- Plain bearing between a lift link and its fixed pivot, on a crawler that works in sewage.
- Datum: the end face of the pivot's spacer, 11 mm across.
- Pivot: a 6 mm shoulder, 5 mm long, that ends under a 10 mm screw head.
- Link: stainless plate from 1.5 to 4.5 mm off the datum, with a reamed 8 mm eye.
- The link must not rub on the spacer.
- Motion: 54° to and fro at 5°/s, a few times in a job.
- Load: up to 300 N across the pivot.
- No greasing in service.
- 1,200 a year.

Slow, rare swings without grease suit acetal, which runs dry on stainless steel and doesn't corrode.

- **Fit in the link:** 8.04 mm outside, pressed into the 8 mm eye, with a small bevel to start it.
- **Bore:** 6.1 mm on the 6 mm shoulder.
- **Flange:** 11 mm across, like the spacer that it faces, and 1.4 mm thick. It fills the gap to the link, so steel never rubs on steel there.
- **Length:** 4.8 mm in all, on a 5 mm shoulder. That leaves 0.2 mm of end play when the screw is tight.
- **Pressure:** 300 / (6 × 4.8) = 10 MPa, and only under a knock.

At this number a mould isn't worth its price for so plain a shape; the bush is turned from rod.

The model, in build123d:

```python
"""Lattice bush."""

from build123d import *

BASE_HALF = 26
LATTICE_IN = 35.5
LATTICE_STAND = 8


def turned(*points, axis=Axis.Z, mode=Mode.ADD):
    """A body of revolution through (radius, place along the axis)."""
    half = Plane.XZ * profile(*points) if axis == Axis.Z else profile(*(p[::-1] for p in points))
    revolve(half, axis, mode=mode)


def profile(*points):
    """A polygon of (x, y) or (x, y, corner radius)."""
    with BuildSketch() as sketch:
        with BuildLine():
            Polyline(*(p[:2] for p in points), close=True)
        make_face()
        for x, y, r in (p for p in points if len(p) == 3):
            fillet(sketch.vertices().sort_by_distance((x, y, 0))[0], r)
    return sketch.sketch


def bush(bore, outside, flange_d, flange, length, play=0.1):
    r = outside / 2 + 0.02
    turned((bore / 2, play), (flange_d / 2, play), (flange_d / 2, flange), (r, flange), (r, length - 0.4), (r - 0.3, length), (bore / 2, length))


with BuildPart() as part:
    bush(6.1, 8, 11, LATTICE_IN - BASE_HALF - LATTICE_STAND, 4.9)

result = part.part
```
